In the lifting unit of a dispensing head, a NEMA 23 stepper with a brake, about 1 kg and 1.26 N m, stands upright above a ball screw and must line up with it. This piece holds the motor. Datum is the screw's axis at the motor's mounting face. The motor has a 38.1 mm pilot, 1.6 mm high, and four plain 5.1 mm holes on a 47.14 mm square. The housing's wall stands 31 mm behind the axis, with a groove 25 mm wide between two ridges that stand 2 mm proud; the screw's bearing is aligned by the same groove. The wall is 6 mm thick and has two 5.5 mm holes for M5 x 14 screws, 6.5 mm to each side and 5 mm below datum. A 25 mm coupling ends 11 mm below datum, and a front cover lies 30 mm ahead. 300 a year.

Alignment decides this part. The screw's bearing sits in the 25 mm groove, so the plate must too. A tongue 24.96 mm wide leaves 0.02 mm a side. It stands 2.5 mm proud, so it seats on the wall while the shoulders clear the ridges by 0.5 mm.

The motor's pilot drops into a bore of 38.2 mm, chamfered at the top. Its four screws come from above into M4 threads that run through the plate.

The plate is milled from 6061, 58 mm wide and 10 mm thick. That thickness leaves 1 mm above the coupling and 2.5 mm of metal above and below the two M5 threads in the rear edge. Those threads are 9 mm deep, cut with a bottoming tap, and their core holes 10.5 mm. A 10 mm thread with its core hole three pitches deeper, at 12.4 mm, is too deep: a flat-ended hole leaves 0.01 mm to the pilot's bore, and a drill's point breaks 0.6 mm into it. The shorter holes leave 1.2 mm of metal at the drill's point, and the screws reach only 8 mm in. The front edge stops 28.5 mm ahead of the axis, 1.5 mm short of the cover.

The part in CadQuery (millimetres):

```python
"""Z motor plate, drawn where it stands in the machine: z is up, y runs to the back, and the brief's datum lies at (0, 459, 567)."""

import cadquery as cq

SIDES = (-1, 1)
PITCH = {5: 0.8}
MOTOR_PILOT = 38.1
MOTOR_HOLES = [(a * 23.57, b * 23.57) for a in SIDES for b in SIDES]  # NEMA 23: plain holes of 5.1 on a 47.14 square
Z_WALL_Y = 490
SCREW_Y = 459
RIDGE_Y, GUIDE_HALF, GUIDE_PLAY = 488, 12.5, 0.02  # the face of the ridges, half the groove between them, and the tongue's play on each side
SUPPORT_SCREWS = [(s * 6.5, 513) for s in SIDES]
Z_PLATE_LOW = 557
Z_MOTOR_Z = 567
Z_PLATE_SCREWS = [(x, 562) for x, _ in SUPPORT_SCREWS]

front, shoulder = SCREW_Y - 28.5, RIDGE_Y - 0.5
tongue = GUIDE_HALF - GUIDE_PLAY

plate = (
    cq.Workplane("XY", origin=(0, 0, Z_PLATE_LOW))
    .polyline([
        (-29, front),
        (29, front),
        (29, shoulder),
        (tongue, shoulder),
        (tongue, Z_WALL_Y),
        (-tongue, Z_WALL_Y),
        (-tongue, shoulder),
        (-29, shoulder),
    ])
    .close()
    .extrude(Z_MOTOR_Z - Z_PLATE_LOW)
    .edges("|Z and <Y")
    .fillet(2)
)

motor_face = cq.Workplane("XY", origin=(0, SCREW_Y, Z_MOTOR_Z))
plate = plate.copyWorkplane(motor_face).cskHole(MOTOR_PILOT + 0.1, MOTOR_PILOT + 0.7, 90)
plate = plate.copyWorkplane(motor_face).pushPoints(MOTOR_HOLES).hole(4)

# for a bottoming tap: a deeper core hole would break into the pilot's bore
wall_face = cq.Workplane("XZ", origin=(0, Z_WALL_Y, 0))
threads = wall_face.pushPoints(Z_PLATE_SCREWS).circle(5 / 2).extrude(9)
cores = wall_face.pushPoints(Z_PLATE_SCREWS).circle((5 - PITCH[5]) / 2).extrude(10.5)

result = plate.cut(threads).cut(cores)
```
